Crews lift the front of a survey boat by a handle on its foredeck. The deck there is only 4 mm of formed plastic, so the pull has to be spread underneath it.

Datum: the handle's middle on the centreline. Four M6 bolts come down through the deck at x ±89 and ±107, all on one line across the boat. Each has a steel sleeve of 8 mm outside diameter, which reaches 1.8 mm below the deck's underside and has to stand on the nut, so that tightening does not crush the plastic.

A bulkhead stands 40 mm aft of the bolt line, and foam lies 24 mm below the deck. One hand carries half of a 41 kg boat, about 200 N; allow three times that for a jerk.

Once the deck is on, nobody can reach this side. The bolts must still come out from above, and no bolt hole may let water into the bow. Make it for 100 boats a year.

Since nobody can hold a nut later, the nuts must be fixed in the plate and closed at the end. I choose closed clinch nuts pressed into 4 mm aluminium 5052. The plate is laser-cut, and drilled to 8.7 mm for the nuts' knurled shanks.

Four millimetres gives the shank its grip and still leaves the top of the hole free for the sleeve's last 1.8 mm.

One plate of 238 × 40 mm serves both feet of the handle and holds all four nuts at their pitch. A 600 N jerk presses on the deck with 600 / (238 × 40) = 0.06 MPa on average. Its edge stays 20 mm clear of the bulkhead, and the corners are rounded to 6 mm so they do not dig into the plastic.

It is bonded up with elastic polyurethane, which seals round the holes and lets plastic and metal expand differently.

The part in build123d (millimetres):

```python
"""Handle backing plate."""

from build123d import *

SIDES = (1, -1)  # port, starboard
HANDLE_SPAN = 196
HANDLE_L = 238
HANDLE_BOLTS = [(s * HANDLE_SPAN / 2 + t * 9, 0) for s in SIDES for t in SIDES]
HANDLE_PLATE_T = 4
CLINCH_HOLE = 8.7


def rod(d, z0, z1, at=((0, 0),), mode=Mode.ADD, on=Plane.XY):
    with Locations(on), Locations(*[(x, y, (z0 + z1) / 2) for x, y in at]):
        Cylinder(d / 2, abs(z1 - z0), mode=mode)


def bore(d, z0, z1, at=((0, 0),), on=Plane.XY):
    rod(d, z0, z1, at, Mode.SUBTRACT, on)


def block(xs, ys, zs, r=0, mode=Mode.ADD, on=Plane.XY):
    with BuildSketch(on.offset(zs[0])) as plan:
        with Locations((sum(xs) / 2, sum(ys) / 2)):
            RectangleRounded(xs[1] - xs[0], ys[1] - ys[0], r) if r else Rectangle(xs[1] - xs[0], ys[1] - ys[0])
    extrude(plan.sketch, zs[1] - zs[0], mode=mode)


def span(size, middle=0):
    return middle - size / 2, middle + size / 2


with BuildPart() as plate:
    block(span(HANDLE_L), span(40), (0, HANDLE_PLATE_T), 6)
    bore(CLINCH_HOLE, 0, HANDLE_PLATE_T, HANDLE_BOLTS)

result = plate.part
```
